Two film rollers must turn the same way, one at a third of the other's speed. An intermediate gear joins the gears on their shafts. 200 a year.

Heights are from the top of the plate that carries all three.

- The small gear has 22 teeth and its axis is 52.5 mm away. The large one has 66 and is 85.5 mm away. Both are module 1.5, 20 degrees, and 18 mm wide from height 2.
- This gear runs on two 6003 bearings, 17 × 35 × 10 mm, stacked on a fixed stub from height 2 to 22.
- A sprocket hub, 40 mm across, turns on the small gear's axis from height 20 upwards.
- The tooth force is up to 470 N at each mesh, at about 200 rpm.
- Oil is dropped onto the large gear only at service.

The distances fix the teeth: 52.5 mm with 22 teeth of module 1.5 leaves 48, and 85.5 mm with 66 gives the same.

The sprocket's hub decides the width. This gear's tips reach to 15 mm from the small gear's axis, 5 mm in under that hub. So the teeth are 16 mm wide and end at height 18, with 2 mm to spare. The two bearings need 20 mm, so a 50 mm hub carries on above the teeth; it passes the sprocket's hub with 7.5 mm between them.

Bending is mild: 470 N on 16 mm of module 1.5 makes about 50 MPa at the root. Wear with little oil is the harder duty, and both flanks of every tooth work on each turn. Hence 16MnCr5, turned, hobbed and case-hardened. The bearing bore is then ground to 34.98 mm, since hardening distorts it.

The part in build123d (millimetres):

```python
"""Middle gear. Its underside is z = 0, which is height 2 above the plate."""

import math
from build123d import *

UP = (0, 0, 1)
SIDES = (-1, 1)  # left, right
CUT = Mode.SUBTRACT


def polar(radius, angle, centre=(0, 0)):
    return (centre[0] + radius * math.cos(math.radians(angle)), centre[1] + radius * math.sin(math.radians(angle)))


BEARING = {6001: (12, 28, 8), 6002: (15, 32, 9), 6003: (17, 35, 10), 6203: (17, 40, 12), 6204: (20, 47, 14), 6905: (25, 42, 9)}
RING_GRIP = 0.02
MODULE = 1.5
BACKLASH = 0.15
MIDDLE_TEETH = 48
MIDDLE_FACE, MIDDLE_HUB = 16, 50  # its teeth pass under the roller sprocket's hub


def at(point, way=UP, across=None):
    """A place whose z axis points that way."""
    return Plane(origin=point, x_dir=across, z_dir=way).location


def rods(d, spots, way, length, mode=Mode.ADD):
    with Locations(*[at(spot, way) for spot in spots]):
        Cylinder(d / 2, length, align=(Align.CENTER, Align.CENTER, Align.MIN), mode=mode)


def holes(d, spots, way, depth):
    rods(d, spots, way, depth, CUT)


def gear_teeth(teeth, width):
    """Involute spur teeth, 20 degrees, one of them centred on +x."""
    pitch = MODULE * teeth / 2
    base, tip, root = pitch * math.cos(math.radians(20)), pitch + MODULE, pitch - 1.25 * MODULE
    roll = lambda r: math.tan(math.acos(base / r)) - math.acos(base / r)
    half = lambda r: math.degrees((math.pi * MODULE - 2 * BACKLASH) / 4 / pitch + roll(pitch) - roll(max(r, base)))
    radii = [root + (tip - root) * k / 6 for k in range(7)]
    with BuildSketch() as sketch:
        with BuildLine():
            for middle in (k * 360 / teeth for k in range(teeth)):
                rise, fall = ([polar(r, middle + s * half(r)) for r in radii] for s in SIDES)
                Spline(*rise)
                RadiusArc(rise[-1], fall[-1], -tip)
                Spline(*fall[::-1])
                RadiusArc(fall[0], polar(root, middle + 360 / teeth - half(root)), -root)
        make_face()
    extrude(sketch.sketch, width, dir=UP)


MIDDLE_W = 2 * BEARING[6003][2]

with BuildPart() as part:
    gear_teeth(MIDDLE_TEETH, MIDDLE_FACE)
    rods(MIDDLE_HUB, [(0, 0, 0)], UP, MIDDLE_W)
    holes(BEARING[6003][1] - RING_GRIP, [(0, 0, 0)], UP, MIDDLE_W)

result = part.part
```
